Two of a small quadcopter's four rotors turn clockwise seen from above, and this is their propeller: it lifts 16 g in hover at 27,000 rpm and about 24 g at 33,000 rpm. Measured from the top face of the 7 mm motor, a 1 mm plain steel shaft stands up 5 mm, and a guard ring with a 51.4 mm bore surrounds the propeller from 0 to 9 mm. The ring's three arms pass under the blades and rise to 4.2 mm at the ring. The motor gives 1.0 mN m continuously; the propeller may still strike things from above or below and must be replaceable by hand. With two per craft, 200,000 are needed a year.

Strikes need a blade that bends, so I mould it in PA6. The diameter is 47 mm, which leaves over 2 mm to the ring for flexing. The tips pass about 2.7 mm above the highest arm.

Hover sets the pitch. Lifting 0.157 N through a 1,735 mm² disc takes a downwash of about 6.1 m/s. The pitch is nominally 19 mm and eases toward the hub. At three quarters of the radius it is 18.3 mm, where 450 turns a second advance 8.2 m/s, so the blades keep a working angle. Within about 5 mm of the axis they advance less than the downwash, and only the camber still lifts.

Three blades, up to 6.2 mm wide with 6% camber, share the lift. They are nearly 0.6 mm thick along most of their length and thicken toward the hub. At full speed the tips run at 81 m/s, and the pull at the root is only about 4 MPa.

The 1.1 mm bore has three flats set on a 0.92 mm circle, which crush on the shaft and grip without glue. It is 4.4 mm deep, so the shaft bottoms with the hub 0.6 mm clear of the motor.

The model, in FreeCAD:

```python
"""Propeller CW. z = 0 is the hub's underside, 0.6 mm above the motor's top face; HUB_Z and MOTOR_Z are heights above the ground."""

import math
import FreeCAD as App
import Part
from FreeCAD import Vector

SIDES = (1, -1)
MOTOR_LENGTH = 16.5
MOTOR_Z = 3.5
SHAFT_OUT = 5
PROP_BORE, PROP_FLATS = 1.1, 0.92  # three flats in the bore crush on the shaft
HUB_D, HUB_Z, HUB_HEIGHT, BLADE_Z = 4.8, 20.6, 12, 6.2
BLADES, PROP_PITCH, BLADE_ROOT, BLADE_THICK, CAMBER = 3, 19, 0.95, 0.55, 0.06  # a cambered blade as thin as the mould fills, thicker toward the hub
AEROFOIL = [(0.5, -1), (0.2, -1), (0.04, -0.7), (0, 0), (0.04, 0.7), (0.2, 1), (0.5, 1), (0.8, 1), (0.96, 0.35), (1, 0), (0.96, -0.35), (0.8, -1)]
BLADE = [(1.5, 3, 0), (4, 4, 0.1), (7, 5.4, 0.3), (11, 6.2, 0.4), (15, 6, 0.3), (19, 5.4, 0), (21.8, 4.6, -0.2), (23.4, 3.6, -0.3)]


def blade_chord(r, chord, sweep, hand):
    """Leading and trailing edge of a blade's section; hand 1 turns anticlockwise from above."""
    angle = math.atan(PROP_PITCH / (2 * math.pi * math.hypot(r, 5)))
    along = Vector(0, hand * math.cos(angle), math.sin(angle))
    return [Vector(r, 0, BLADE_Z) + along * (sweep + s * chord / 2) for s in SIDES]


def blade_point(row, hand, u, v=0):
    """A point of a section: u along the chord from the leading edge, v from the lower face (-1) to the upper (1)."""
    (r, chord, _), (lead, trail) = row, blade_chord(*row, hand)
    up, thick = Vector(0, 0, chord / abs(lead.y - trail.y)), BLADE_THICK + (BLADE_ROOT - BLADE_THICK) * BLADE[0][0] / r
    return lead + (trail - lead) * u + up * (thick / 2 * v + CAMBER * chord * 4 * u * (1 - u))


def blade_section(row, hand):
    """A cambered section that thins to its trailing edge. The mould parts on its edges."""
    points = [blade_point(row, hand, u, v) for u, v in AEROFOIL]
    curve = Part.BSplineCurve()
    curve.interpolate(Points=points, PeriodicFlag=True, Parameters=[float(i) for i in range(len(points) + 1)])
    return Part.Wire([curve.toShape()])


hand = -1

r, bore = HUB_D / 2, PROP_BORE / 2
origin, axis = Vector(0, 0, 0), Vector(0, 0, 1)

# Hub profile, with its top corner rounded
round_r = 1.6
corner = Vector(r - 0.15, 0, HUB_HEIGHT)
side = (Vector(r, 0, BLADE_Z) - corner).normalize()
inward = Vector(-1, 0, 0)
setback = round_r / math.tan(side.getAngle(inward) / 2)
start, end = corner + side * setback, corner + inward * setback
centre = end - axis * round_r
middle = centre + (corner - centre).normalize() * round_r
outline = Part.makePolygon([end, Vector(0, 0, HUB_HEIGHT), origin, Vector(r - 0.15, 0, 0), Vector(r, 0, BLADE_Z), start])
profile = Part.Face(Part.Wire(outline.Edges + [Part.Arc(start, middle, end).toShape()]))
hub = profile.revolve(origin, axis, 360).rotated(origin, axis, 180 / BLADES)

blade = Part.makeLoft([blade_section(row, hand) for row in BLADE], True, False, False, 8)
prop = hub.multiFuse([blade.rotated(origin, axis, i * 360 / BLADES) for i in range(BLADES)])

# The bore's floor stops on the shaft's end, so that the hub stays clear of the can
depth = MOTOR_Z + MOTOR_LENGTH + SHAFT_OUT - HUB_Z
flats_r = PROP_FLATS / 2 / math.cos(math.pi / 3)
corners = [Vector(flats_r * math.cos(2 * math.pi * i / 3), flats_r * math.sin(2 * math.pi * i / 3), 0) for i in range(3)]
flats = Part.Face(Part.makePolygon(corners + corners[:1])).extrude(axis * depth)
prop = prop.cut(Part.makeCylinder(bore, depth).common(flats))
prop = prop.cut(Part.makeCone(bore + 0.25, bore - 0.15, 0.6))

result = prop
Part.show(result)
```
